A display figure stands on one tube, and this piece joins the tube to the base plate. Heights count from the plate's upper face, on the tube's axis.

1. An M8 screw comes up through the plate and reaches a height of 22 mm.
2. The tube is 30 mm outside and 26 mm inside. Its end must stand 6 mm above the plate.
3. The tube has two 5.5 mm holes, front and rear, 20 mm above its end.
4. A cable enters the tube at 66 mm, so the piece must end below 50 mm.
5. The figure tips over at a bending moment of 8 N m at most, so the joint never sees more. It must stand upright without rocking.
6. It is used indoors, in view. The yearly need is 100.

All the faces that matter are round and share one axis, so the plug is turned from aluminium bar. A flange 56 mm across and 6 mm thick sets the tube's height and spreads the moment. Prying about its edge, 8 N m pulls on the M8 screw with 8 / 0.028 = 290 N, which is little for that size.

The spigot is 25.8 mm, 0.2 under the tube's bore, and 36 mm long, so it ends at 42 mm, under the cable. The M8 thread runs for 23 mm and opens into a 9 mm bore. A cross hole, tapped M5 right through at 26 mm, takes the tube's screws. Its lower edge is at 23.5 mm, so they pass above the M8 screw's tip. It is drilled in a jig, so that it meets the tube's holes.

CAD program (CadQuery, mm):

```python
"""Foot plug."""

import cadquery as cq

POLE_D, POLE_WALL, POLE_FLANGE = 30, 2, 6
SPIGOT_D, SPIGOT_L, PLUG_SCREW_AT = POLE_D - 2 * POLE_WALL - 0.2, 36, 20
FOOT_THREAD = 23
FOOT_PLUG = [(8, 0), (55, 0), (56, 0.5), (56, POLE_FLANGE - 2), (52, POLE_FLANGE), (SPIGOT_D, POLE_FLANGE), (SPIGOT_D, POLE_FLANGE + SPIGOT_L - 1), (SPIGOT_D - 2, POLE_FLANGE + SPIGOT_L),
             (9, POLE_FLANGE + SPIGOT_L), (9, FOOT_THREAD), (8, FOOT_THREAD - 0.3)]


def turned(profile):
    """A solid of revolution about z from (diameter, z) points."""
    return (
        cq.Workplane("XZ")
        .polyline([(d / 2, z) for d, z in profile])
        .close()
        .revolve(360, (0, 0, 0), (0, 1, 0))
    )


screw_hole = (
    cq.Workplane("XZ", origin=(0, 0, POLE_FLANGE + PLUG_SCREW_AT))
    .circle(5 / 2)
    .extrude(20, both=True)
)

result = turned(FOOT_PLUG).cut(screw_hole)
```
